The brush rollers of a pool cleaner are PVC tubes, 44 mm outside and 40 mm inside, with four keys 2 mm wide and 1.5 mm high along the bore. An end piece must link each tube end to its drive: a hexagon of 14 mm across flats, which starts 2.2 mm outside the tube's end and reaches 9.8 mm into it. A 3.9 mm thread-forming screw comes out of the hexagon's tip and runs 13.5 mm further in. In a jam one end may see 4.7 N m. The tubes must fill with water when the cleaner is put in and drain when it is taken out. There are four ends in each cleaner, so 120,000 are needed a year.

ABS bonds to PVC with solvent cement, which fixes the adapter without screws in the tube's wall. It is a plain injection moulding parted under the flange.

A 2 mm flange of the tube's diameter stops it at the end, 0.2 mm short of the hexagon's start. A thin skirt goes 28 mm into the bore and gives the cement its area. Slots in it pass the four keys; even without cement these would carry 4.7 / (4 x 0.01925) = 61 N each.

The hexagonal socket is 11.8 mm deep. Each of its six flats bears on half its width, 3.5 mm up to the rounded corner, and takes about 4.7 / (6 x 0.0023) = 340 N. That is 9 MPa on average and 18 MPa beside the corner; ABS yields at about 40 MPa. Its walls are 2.4 mm, and four ribs tie it to the skirt. Behind it a boss takes the screw, with a pilot right through to the inner end.

Eight 5 mm holes between socket and skirt give 157 mm² of opening at each end for water and air.

CAD program (build123d, mm):

```python
"""Roller adapter. Cemented into the tube, whose end is z = 0."""

import math
from build123d import *

WALL = 2.5
DRAFT = 0.6
TAPER = 1


def polar(centre, radius, angle):
    return centre[0] + radius * math.cos(math.radians(angle)), centre[1] + radius * math.sin(math.radians(angle))


TUBE_D, TUBE_WALL, TUBE_KEYS, KEY_W, KEY_H = 44, 2, 4, 2, 1.5
ADAPTER_L, ADAPTER_FLANGE, HEX_AF, HEX_L = 30, 2, 14, 12
FLOOD_HOLES, FLOOD_HOLE_D, FLOOD_PCD = 8, 5, 28.6  # through them the tubes fill and drain
LARGE = 3.9


def lean(depth, draft=DRAFT):
    return abs(depth) * math.tan(math.radians(draft))


def rect(u, v, radius=0):
    return [(u[0], v[0], radius), (u[1], v[0], radius), (u[1], v[1], radius), (u[0], v[1], radius)]


def about(middle, size):
    return middle - size / 2, middle + size / 2


def outline(corners, grow=0):
    """A closed wire through rounded corners, moved out by grow."""
    points = [Vector(c[0], c[1]) for c in corners]
    hand = math.copysign(1, sum(a.cross(b).Z for a, b in zip(points, points[1:] + points[:1])))
    marks = []
    for k, point in enumerate(points):
        into, out = (point - points[k - 1]).normalized(), (points[(k + 1) % len(points)] - point).normalized()
        turn = math.atan2(into.cross(out).Z, into.dot(out))
        mitre = Vector(into.Y + out.Y, -into.X - out.X).normalized()
        point += mitre * (hand * grow / math.cos(turn / 2))
        radius = len(corners[k]) > 2 and corners[k][2] and max(corners[k][2] + grow * math.copysign(1, turn * hand), 0.2)
        reach, sag = radius * abs(math.tan(turn / 2)), radius * (1 / math.cos(turn / 2) - 1)
        marks.append((point - into * reach, point - mitre * math.copysign(sag, turn), point + out * reach))
    edges = []
    for (start, middle, end), following in zip(marks, marks[1:] + marks[:1]):
        if (end - start).length > 1e-6:
            edges.append(Edge.make_three_point_arc(start, middle, end))
        if (following[0] - end).length > 1e-6:
            edges.append(Edge.make_line(end, following[0]))
    return Wire(edges)


def stack(corners, levels, plane=Plane.XY):
    """A solid through an outline at several (height, growth)."""
    return Solid.make_loft([plane.offset(height) * outline(corners, grow) for height, grow in levels], ruled=True)


def prism(corners, start, end, draft=DRAFT, grow=0, plane=Plane.XY):
    """An outline drawn from one height to another; it narrows by the draft on its way."""
    if not draft:
        return Solid.extrude(plane.offset(start) * Face(outline(corners, grow)), plane.z_dir * (end - start))
    return stack(corners, [(start, grow), (end, grow - lean(end - start, draft))], plane)


def cone(d, start, end, at=(0, 0), draft=TAPER, plane=Plane.XY):
    """A boss or hole of diameter d at start; it narrows by the draft toward end."""
    seat = Plane(plane.from_local_coords((*at, start)), x_dir=plane.x_dir, z_dir=plane.z_dir * math.copysign(1, end - start))
    length = abs(end - start)
    return Solid.make_cone(d / 2, d / 2 - lean(length, draft), length, seat) if draft else Solid.make_cylinder(d / 2, length, seat)


def boss(screw, top, foot, at, plane=Plane.XY):
    """The boss for a thread-forming screw; it widens from top to foot. Here top is the inner end, and the screw enters at the foot."""
    return cone(2.1 * screw, top, foot, at, -TAPER, plane)


def pilot(screw, top, foot, at, plane=Plane.XY):
    """A short core pin is straight, a long one tapers."""
    long = abs(foot - top) > 10
    return cone(round((0.83 if long else 0.77) * screw, 1), top, foot, at, TAPER * long, plane)


def hexagon(flats):
    return [(*polar((0, 0), flats / math.sqrt(3), 60 * k), 1) for k in range(6)]


def turned(profile):
    """Revolves a half section (radius, z) about z into the open part."""
    with BuildSketch(Plane.XZ, mode=Mode.PRIVATE) as section:
        add(Face(outline(profile)))
    revolve(section.sketch, Axis.Z)


TUBE_BORE = TUBE_D / 2 - TUBE_WALL

r, floor, end = TUBE_BORE - 0.05, ADAPTER_FLANGE + 0.2 - HEX_L, ADAPTER_FLANGE - ADAPTER_L
with BuildPart() as adapter:
    turned([(0, ADAPTER_FLANGE), (TUBE_D / 2, ADAPTER_FLANGE), (TUBE_D / 2, 0), (r, 0), (r, -3), (r - 0.45, end + 0.8), (r - 1, end), (r - 2.2, end), (r - 2.7, -0.4), (0, -0.4)])
    with PolarLocations(0, TUBE_KEYS):
        add(prism(rect((r - 4, r + 1), about(0, KEY_W + 0.15)), -0.4, end - 1, -DRAFT), mode=Mode.SUBTRACT)
        add(prism(rect((r - KEY_H - 0.5, r + 1), about(0, KEY_W + 0.15)), 0, -1, 0), mode=Mode.SUBTRACT)
    add([prism(hexagon(HEX_AF), 0, floor - WALL, grow=2.5), boss(LARGE, end, floor - 1, (0, 0))])
    with PolarLocations(0, TUBE_KEYS, 180 / TUBE_KEYS):
        add(prism(rect((3, r - 1.5), about(0, 1.8)), 0, end + 6))
    add([stack(hexagon(HEX_AF), [(floor, 0), (ADAPTER_FLANGE - 0.5, 0.14), (ADAPTER_FLANGE, 0.6)]), pilot(LARGE, floor, end, (0, 0))], mode=Mode.SUBTRACT)
    with PolarLocations(FLOOD_PCD / 2, FLOOD_HOLES, 180 / FLOOD_HOLES):
        add(cone(FLOOD_HOLE_D, ADAPTER_FLANGE, -1, draft=0), mode=Mode.SUBTRACT)

result = adapter.part
```
